- The dark face of a humanoid robot. A depth camera looks out through it, and visitors should not see the camera.
- Datum: the head's middle, y backward, z above ground.
- Jaw: its opening is 29 mm to each side at z 1530, 49 at 1580, 66 at 1641 and 86 at 1680, with rounded corners.
- Rear half of the head: meets it at y 14, over the crown.
- The outer surface runs on smoothly from both. Its front lies at y −96, −99, −99, −91, −71 and −42 at z 1544, 1586, 1626, 1659, 1685 and 1702; the crown is at z 1710.
- Camera: front at y −68, middles of the lenses at z 1584, out to x ±32.
- Indoors, touched and wiped often.
- 50 a year.

It must be clear enough for a camera and dark enough to hide one. I use clear resin with a smoke tint. The inside of the head has no lamp, but room light comes in through the visor, and the camera's case and the plate under it are bright aluminium. Through a tint that passes half the light, they still look a quarter as bright as without it (0.5 on the way in × 0.5 on the way out), and the camera shows. So before the face is closed, the camera's front around its lenses, its top and sides, which show through the crown and from beside, the plate, and the inside of the jaw and of the rear half must be made matt black, which the model still lacks. Then the face looks black from outside.

The surface curves both ways and runs over the crown, which would need a mould if I formed it from sheet. At fifty a year I print it. Printed layers scatter light, so both faces are polished and then clear-coated, which also helps against wiping.

The wall is 2.3 mm throughout, with no pillars or screws in view; the edge is bonded into the jaw. If it followed the jaw's opening exactly, there would be no room for adhesive, clear coat or the printers' error, so the edge is set back 0.2 mm all along the jaw. An even wall bends the camera's view least.

At the height of the lenses the visor reaches about 50 mm to each side, 18 past the middle of the outermost lens. How well depth is measured through the curve still has to be tested.

CAD program (CadQuery, mm):

```python
"""Visor. Clear, smoke-tinted and polished on both faces: the camera sees out, and over the dark inside it looks black."""

import math
import cadquery as cq

WALL = 2.3
HEAD_ROWS = [(1495, 18, -84, -52, 0.56), (1501, 35, -88, -20, 0.6), (1512, 48, -91, 22, 0.63), (1544, 63, -96, 64, 0.62), (1586, 74, -99, 88, 0.59), (1626, 78, -99, 96, 0.57),
             (1659, 74, -91, 91, 0.56), (1685, 57, -71, 72, 0.55), (1702, 33, -42, 43, 0.55), (1708, 16, -20, 21, 0.55), (1710, 4, -5, 5, 0.55)]
VISOR_EDGE, VISOR_Y = [(29, 1530), (49, 1580), (66, 1641), (86, 1680), (86, 1730)], 14
VISOR_GAP = 0.2  # along the jaw, for adhesive, clear coat and the printers' error
FAR = 400  # past any piece


def both(half):
    """Corners of a symmetric outline from those of one side."""
    return [*half, *[(-x, z) for x, z in reversed(half)]]


def stride(a, b):
    """The distance from one row to another."""
    return math.hypot(b[0] - a[0], max(abs(v - u) for u, v in zip(a[1:], b[1:])))


def flowing(rows, per_mm=4):
    """Close rows on curves that pass through the given ones and never overshoot them."""
    steps = [stride(a, b) for a, b in zip(rows, rows[1:])]
    rates = [[(v - u) / h for u, v in zip(a, b)] for a, b, h in zip(rows, rows[1:], steps)]
    slopes = [rates[0], *([2 * p * q / (p + q) if p * q > 0 else 0 for p, q in zip(a, b)] for a, b in zip(rates, rates[1:])), rates[-1]]
    fine = []
    for k, h in enumerate(steps):
        count = round(h * per_mm)
        for i in range(count):
            t = i / count
            fine.append([(1 + 2 * t) * (1 - t) ** 2 * a + t * (1 - t) ** 2 * h * p + t * t * (3 - 2 * t) * b + t * t * (t - 1) * h * q
                         for a, b, p, q in zip(rows[k], rows[k + 1], slopes[k], slopes[k + 1])])
    return fine + [list(rows[-1])]


def inset(rows, wall):
    """Rows of the room inside a skin, a wall away from it on all sides."""
    room = []
    for z, *_, full in rows:
        if rows[0][0] + wall <= z <= rows[-1][0] - wall:
            near = [(r, math.sqrt(max(wall ** 2 - (r[0] - z) ** 2, 0))) for r in rows if z - wall < r[0] <= z + wall]
            room.append([z, min(r[1] - reach for r, reach in near), max(r[2] + reach for r, reach in near), min(r[3] - reach for r, reach in near), full])
    return room


def oval(z, w, front, back, full):
    """full: 0.55 is an ellipse, 0.8 nearly square."""
    middle = (front + back) / 2
    ends = [cq.Vector(*p) for p in [(0, front, z), (w, middle, z), (0, back, z), (-w, middle, z)]]
    corners = [cq.Vector(*p) for p in [(w, front, z), (w, back, z), (-w, back, z), (-w, front, z)]]
    return cq.Wire.assembleEdges([cq.Edge.makeBezier([a, a + (c - a) * full, b + (c - b) * full, b]) for a, b, c in zip(ends, ends[1:] + ends[:1], corners)])


def head_skin(wall=0, count=26):
    """A smooth solid through the rows of the head. With wall: the room inside it."""
    fine = flowing(HEAD_ROWS)
    if wall:
        fine = inset(fine, wall)
    run = [0]
    for a, b in zip(fine, fine[1:]):
        run.append(run[-1] + stride(a, b))
    sections = []
    for k in range(count):
        reached = run[-1] * k / (count - 1) + 1e-6
        sections.append(oval(*[row for row, r in zip(fine, run) if r <= reached][-1]))
    return cq.Workplane(obj=cq.Solid.makeLoft(sections))


# The gap narrows the outline: outer corners lose it from their radius, inner ones gain it.
window = (
    cq.Workplane("XZ", origin=(0, VISOR_Y, 0))
    .polyline(both(VISOR_EDGE))
    .close()
    .offset2D(-VISOR_GAP, "intersection")
    .extrude(FAR + VISOR_Y)
    .edges("|Y").edges(">>Z[2]").fillet(60 + VISOR_GAP)
    .edges("|Y").edges(">>Z[1]").fillet(300 - VISOR_GAP)
    .edges("|Y").edges("<Z").fillet(24 - VISOR_GAP)
)

visor = head_skin().cut(head_skin(WALL)).intersect(window)

result = visor
```
